Above a robot's elbow motor a connector plate and a cable swivel need a stand. Origin: elbow axis at bench level; x toward the tool; mm.

- Foot: two cast bosses, 11 across, with their tops at z 289 and M5 threads at (62, ±41). A motor plate begins at x 71.
- Connector plate: underside z 453, screws M4 from above at (33, ±18).
- Swivel on the elbow axis: four M3 on a 48 circle at 45°, screwed from below; its spindle needs a 38 hole. Cover screws end below the plate at (20, ±29.5).
- Elbow motor 60 square to z 341, with a cable coil above it reaching x 45.
- The bundle, 23 thick, crosses forward at y −20, z 357, and is tied to a bracket there: four M3 on a 48 circle at 45°.
- Terminal block on the front: M3 at y ±33, z 328.
- Cover walls: y ±55 at z 385, ±42 at z 450.
- 1,200 a year.

The space straight under the swivel belongs to the motor and the coil, so the stand has to rise beside them and reach back over. That makes a Z: foot forward, upright web at x 46, head backward over the elbow axis. It is one piece of 3 mm steel, laser-cut, bent twice and zinc plated.

The foot ends at x 69, short of the motor plate. The web is 98 mm wide up to z 380 and then narrows to 60 mm, which follows the cover's walls inward. Its full width low down steadies the stand against the conduit's sideways pull.

A 32.5 mm hole lets the bundle through the web and leaves room for a grommet. Round it are the tie bracket's four threads, and the terminal block has two more; M3 holds well enough in 3 mm of steel. The head lies flat under the connector plate, and the swivel's screws clamp both. The two M4 screws go into clinch nuts. Two notches clear the cover's screws.

CAD program (OpenSCAD, mm):

```openscad
// Top plate support.

$fn = 96;
eps = 1;

CLEAR_3 = 3.4;
CLEAR_5 = 5.5;
BEND_R = 4;
CONDUIT_THREAD = 32;
CLINCH_D = 5.4;
EAR_Y = 33;
SEAM = 289;
SUPPORT_SCREWS = both_sides(62, 41);
TOP_SCREWS = both_sides(20, 29.5);
TOP_SCREW_HOLE_D = 7;
TOP_PLATE_Z = 456;
TOP_PLATE_T = 3;
TOP_HOLE_D = 38;
SUPPORT_T = 3;
SUPPORT_X = 46;
SUPPORT_FOOT_END = 69;
SUPPORT_HALF = [49, 30];
SUPPORT_WAIST_Z = 380;
BUNDLE_HOLE = [-20, 357];  // in the web: (y, z)
BUNDLE_HOLE_D = CONDUIT_THREAD + 0.5;
BRACKET_CIRCLE = 48;
SUPPORT_TOP = TOP_PLATE_Z - TOP_PLATE_T;
SUPPORT_HEAD_SCREWS = both_sides(33, 18);
BRAKE_BLOCK_Z = 328;
SWIVEL_CIRCLE = 48;
TAP_D = 3;
FOOT_CORNER_R = 3;

wide = SUPPORT_HALF[0];
narrow = SUPPORT_HALF[1];

// Centres of the bends, in (x, z)
foot_bend = [SUPPORT_X + SUPPORT_T + BEND_R, SEAM + SUPPORT_T + BEND_R];
head_bend = [SUPPORT_X - BEND_R, SUPPORT_TOP - SUPPORT_T - BEND_R];

function both_sides(x, y) = [[x, y], [x, -y]];

function polar(r, degrees) = r * [cos(degrees), sin(degrees)];

function bolt_circle(d, count, start = 0, centre = [0, 0]) =
    [for (k = [0 : count - 1]) centre + polar(d / 2, start + 360 * k / count)];

function quarter(centre, r, start, turn, steps = 24) =
    [for (k = [0 : steps]) centre + polar(r, start + turn * 90 * k / steps)];

// Round holes, to be cut from a sketch.
module punch(points, d) {
    for (p = points)
        translate(p) circle(d = d);
}

// The bent sheet from the side, in (x, z); its ends run past the plan.
module side_view() {
    polygon(concat(
        [[SUPPORT_FOOT_END + eps, SEAM]],
        quarter(foot_bend, BEND_R + SUPPORT_T, 270, -1),
        quarter(head_bend, BEND_R, 0, 1),
        [[-narrow - eps, SUPPORT_TOP - SUPPORT_T], [-narrow - eps, SUPPORT_TOP]],
        quarter(head_bend, BEND_R + SUPPORT_T, 90, -1),
        quarter(foot_bend, BEND_R, 180, 1),
        [[SUPPORT_FOOT_END + eps, SEAM + SUPPORT_T]]
    ));
}

// The web with its holes, in (y, z).
module front_view() {
    shoulder = head_bend[1] - 10;
    difference() {
        polygon([
            [-wide, SEAM - eps], [wide, SEAM - eps],
            [wide, SUPPORT_WAIST_Z], [narrow, shoulder],
            [narrow, SUPPORT_TOP + eps], [-narrow, SUPPORT_TOP + eps],
            [-narrow, shoulder], [-wide, SUPPORT_WAIST_Z]
        ]);
        punch([BUNDLE_HOLE], BUNDLE_HOLE_D);
        punch(bolt_circle(BRACKET_CIRCLE, 4, 45, BUNDLE_HOLE), TAP_D);
        punch([[EAR_Y, BRAKE_BLOCK_Z], [-EAR_Y, BRAKE_BLOCK_Z]], TAP_D);
    }
}

// Foot and head with their holes, in (x, y).
module plan_view() {
    head_r = narrow - 1;
    difference() {
        union() {
            // foot
            hull() {
                translate([SUPPORT_X - eps, -wide]) square([eps, 2 * wide]);
                for (side = [1, -1])
                    translate([SUPPORT_FOOT_END - FOOT_CORNER_R, side * (wide - FOOT_CORNER_R)])
                        circle(FOOT_CORNER_R);
            }
            // head
            hull() {
                translate([SUPPORT_X - eps, -narrow]) square([2 * eps, 2 * narrow]);
                for (side = [1, -1])
                    translate([head_r - narrow, side * (narrow - head_r)])
                        circle(head_r);
            }
        }
        punch(SUPPORT_SCREWS, CLEAR_5);
        punch([[0, 0]], TOP_HOLE_D);
        punch(bolt_circle(SWIVEL_CIRCLE, 4, 45), CLEAR_3);
        punch(SUPPORT_HEAD_SCREWS, CLINCH_D);
        punch(TOP_SCREWS, TOP_SCREW_HOLE_D);
    }
}

module support() {
    intersection() {
        rotate([90, 0, 0])
            linear_extrude(2 * (wide + eps), center = true)
                side_view();
        translate([-narrow - 2 * eps, 0, 0])
            rotate([90, 0, 90])
                linear_extrude(narrow + SUPPORT_FOOT_END + 4 * eps)
                    front_view();
        translate([0, 0, SEAM - 2 * eps])
            linear_extrude(SUPPORT_TOP - SEAM + 4 * eps)
                plan_view();
    }
}

support();
```
